A robot's swing axis is driven by an upright motor beside a hollow reducer. This gear takes the motor's torque to the reducer's input.

- Ratio 4:1 from a hardened motor pinion: module 3, 24 teeth, 20° pressure angle, 30 mm wide. The shafts are 180 mm apart.
- Datum: the shoulder on the hollow input shaft. Beyond it lies a seat of 136.09 mm diameter, 30 mm long, with a 12 mm key standing 3 mm proud.
- Room: 304 mm in diameter. The reducer's face is 7 mm below the shoulder, and the roof is 36 mm above it.
- Peak torque at the pinion 88 N m. Pinion speed up to 3,000 rpm, reversing at every move.
- Closed, oiled gear room.
- 1,000 a year.

The pinion and the ratio set 96 teeth of module 3. The pitch circle is 288 mm and the outside 294 mm, which leaves 5 mm all round in the room.

At peak the tooth force is 88 / 0.036 = 2,444 N. With a 30 mm face the flank pressure is 475 x √(2,444 / (30 x 72) x 1.25) = 565 MPa before shock is added. That leaves soft steel little margin over years of reversing, so the wheel is 16MnCr5: turned, hobbed, case-hardened and ground.

The 136 mm bore grips the seat with 0.09 mm of interference, and the keyway is a second hold. It is 3.3 mm deep, so the key does not touch its floor. Each tooth is thinned by 0.15 mm for running play. The body is a plain disc as wide as the seat, with 6 mm free above it. It has no hub or recess, so both faces are turned simply.

The model, in CadQuery:

```python
"""Swing wheel."""

from math import acos, cos, degrees, pi, radians, sin, tan
import cadquery as cq

KEYS = {5: (5, 3, 2.3), 8: (7, 4, 3.3), 10: (8, 5, 3.3), 12: (8, 5, 3.3)}  # DIN 6885-1, by width: height, depth in the shaft, depth in the hub
LEAD_IN = 0.5


def polar(radius, angle):
    return radius * cos(radians(angle)), radius * sin(radians(angle))


MODULE = 3
WHEEL_TEETH = 96
GEAR_WIDTH = 30
BACKLASH = 0.15
WHEEL_BORE = 136
WHEEL_KEY = 12


def gear_blank(teeth, bore_d):
    return (
        cq.Workplane("XY")
        .circle(MODULE * (teeth + 2) / 2)
        .extrude(GEAR_WIDTH)
        .edges("%CIRCLE")
        .chamfer(LEAD_IN)
        .cut(cq.Workplane("XY").circle(bore_d / 2).extrude(GEAR_WIDTH))
    )


teeth = WHEEL_TEETH
bore_d = WHEEL_BORE
key_width = WHEEL_KEY

pitch, pressure = MODULE * teeth / 2, radians(20)
base, root, tip = pitch * cos(pressure), pitch - 1.25 * MODULE, pitch + 1.2 * MODULE


def flank(radius):
    roll = acos(min(base / radius, 1))
    return polar(radius, degrees(pi / (2 * teeth) + BACKLASH / (2 * pitch) + tan(roll) - roll - tan(pressure) + pressure))


left = [flank(root + (tip - root) * k / 8) for k in range(9)]
right = [(x, -y) for x, y in left]

gap = (
    cq.Workplane("XY")
    .spline(left)
    .lineTo(*right[-1])
    .spline(right[-2::-1], includeCurrent=True)
    .close()
    .extrude(GEAR_WIDTH)
    .val()
)
gaps = (
    cq.Workplane("XY")
    .polarArray(0, 180 / teeth, 360, teeth)
    .eachpoint(lambda place: gap.moved(place))
)
keyway = cq.Workplane("XY").box(
    bore_d / 2 + KEYS[key_width][2], key_width, GEAR_WIDTH, centered=(False, True, False)
)

gear = gear_blank(teeth, bore_d).cut(gaps).cut(keyway)

result = gear
```
